- The bumper of a toy car that springs open on impact. This part holds the car shut and lets go when pushed in.
- x rearward, y from the middle, z from the floor.
- Bumper opening: y ±8.6, z 25.2 to 31.7; the bumper's face is at x -3.
- A wall at x 8.6 carries a return spring on a stud (y 0, z 28.2): 3.4 mm outside, 0.19 N/mm, 16.6 mm free.
- Behind that wall, a slideway: z 30 to 31.7, y ±3.5, to x 20. Its roof has slots, y ±1.9, at x 3.3 to 10.9 and 15 to 20.7.
- To hold down: a ledge on the moving cab, top z 34.9, x 12 to 14.8. Ahead of it the cab has a sloping face, from (x 6.8, z 35.6) to (9.5, 33.6).
- The ledge pulls up with 0.4 N. Prised harder, it must slip free undamaged.
- A push on the nose holds the cab down, so it must be kicked up before it can relatch.
- 300,000 a year.

Everything happens along one line, so one slider can be bumper, latch and kicker. Acetal slides dry and springs back after knocks.

The pad stands 3.2 mm out of the bumper and travels 3.1 mm, until its back meets the wall at x 8.6. Its pocket seats the spring at x -4, which gives 0.8 N at rest and 1.4 N pressed home.

A 1.35 mm stem runs back to a hook with 0.7 mm of bite over the ledge. The barb's underside slopes 45°. Handbooks give dry acetal a friction of 0.2 to 0.35. With that on ramp and slideway, and 0.9 N from the spring, it slips free at 0.9 / (tan 33.7° − 0.2) = 2 N to 0.9 / (tan 25.7° − 0.35) = 7 N, and even without friction it holds 0.8 N. A 25° ramp would hold more firmly, but lock above a friction of about 0.2, and something might break. The short bite keeps the barb's tip at z 35.6, under the ledge that the kick lifts to about 35.9; with 1.1 mm of bite it would stand at 36 and could relatch. Both the slipping free and the kick must be tested. The barb's top slopes 62°, so the closing cab pushes it back easily.

After 1.8 mm, when the barb is already clear, a spur on the stem meets the cab's sloping face. The remaining 1.3 mm wedges the cab up by about 1 mm, too high to relatch. A window in the stem lets the mould's core reach under the barb, which saves a slide.

CAD program (CadQuery, mm):

```python
"""Button. The bumper button; its hook stands through the slideway's roof and holds the cab's ledge, and its spur kicks the cab up."""

import math
import cadquery as cq

BUTTON_X = -6.2
BUTTON_END = 5.5
BUTTON_Y = 8.5
BUTTON_Z = (25.3, 31.6)
HOOK_X, HOOK_T, HOOK_Y = 15, 2.4, 1.6
HOOK_BITE, HOOK_RAMP, HOOK_LEAD = 0.7, 45, 62  # the barb holds on a ramp that slips free when prised, and is pushed back by a steeper one
LEDGE_X, LEDGE_Z, LAND = 14.8, 34.9, 0.15  # the edge of the cab's ledge that it catches, and the flat on the tips of barb and ledge
SPUR = [(3.6, BUTTON_Z[1]), (4.2, 35.4), (5.4, 35.4), (7.6, BUTTON_Z[1])]
BUTTON_SEAT_X = -4


def outline(x, level, inset=0.0):
    """The pad's rounded outline from x to BUTTON_END, drawn in by inset all round."""
    return (
        cq.Sketch()
        .rect(BUTTON_END - x - 2 * inset, 2 * (BUTTON_Y - inset))
        .vertices()
        .fillet(0.8 - inset)
        .moved(cq.Location(cq.Vector((x + BUTTON_END) / 2, 0, level)))
    )


def prism(x0, x1, y0, y1, start, end, draft):
    """The rectangle run from start to end; it narrows by draft degrees on its way."""
    inset = abs(end - start) * math.tan(math.radians(draft))
    return (
        cq.Workplane("XY", origin=((x0 + x1) / 2, (y0 + y1) / 2, start))
        .rect(x1 - x0, y1 - y0)
        .workplane(offset=end - start)
        .rect(x1 - x0 - 2 * inset, y1 - y0 - 2 * inset)
        .loft(ruled=True)
    )


low, high = BUTTON_Z

# Pad and stem
pad = (
    cq.Workplane("XY")
    .placeSketch(
        outline(BUTTON_X, low, 0.4),
        outline(BUTTON_X, low + 0.5),
        outline(BUTTON_X + 0.8, high - 0.7, 0.08),
        outline(BUTTON_X + 0.8, high, 0.7),
    )
    .loft(ruled=True)
)
stem = cq.Workplane("XY", origin=(BUTTON_END - 1.5, -3.3, high - 1.35)).box(
    HOOK_X + HOOK_T - BUTTON_END + 1.5, 6.6, 1.35, centered=False
)
spring_pocket = prism(BUTTON_SEAT_X, BUTTON_END + 1, -1.95, 1.95, high - 1.35, low - 1, -0.7)
side_pocket = prism(BUTTON_X + 2, BUTTON_END - 1.3, 3.2, BUTTON_Y - 1.4, high - 1.35, low - 1, -0.7)
button = pad.union(stem).cut(spring_pocket).cut(side_pocket).cut(side_pocket.mirror("XZ"))

# Spur, and hook with a ramp under its barb and a lead-in over it
barb, tip = LEDGE_X - HOOK_BITE, LEDGE_Z + HOOK_BITE * math.tan(math.radians(HOOK_RAMP))
ramp, lead = ((HOOK_X - barb) * math.tan(math.radians(angle)) for angle in (HOOK_RAMP, HOOK_LEAD))
spur = (
    cq.Workplane("XZ")
    .polyline(SPUR)
    .close()
    .extrude(2, both=True)
    .edges(cq.selectors.NearestToPointSelector((5.4, 0, 35.4)))
    .fillet(0.4)
)
hook = (
    cq.Workplane("XZ")
    .polyline([
        (HOOK_X, high),
        (HOOK_X, tip - ramp),
        (barb, tip),
        (barb, tip + LAND),
        (HOOK_X, tip + LAND + lead),
        (HOOK_X + 0.8, tip + LAND + lead),
        (HOOK_X + HOOK_T, high),
    ])
    .close()
    .extrude(2, both=True)
)
for side in (spur, hook):
    button = button.union(side.intersect(prism(0, 20, -HOOK_Y, HOOK_Y, high, 40, 0.7)))

# the core reaches the barb through this window
window = cq.Workplane("XY", origin=(barb - 0.2, -1.7, high - 1.35)).box(
    HOOK_X - barb + 0.2, 3.4, 1.35, centered=False
)

result = button.cut(window)
```
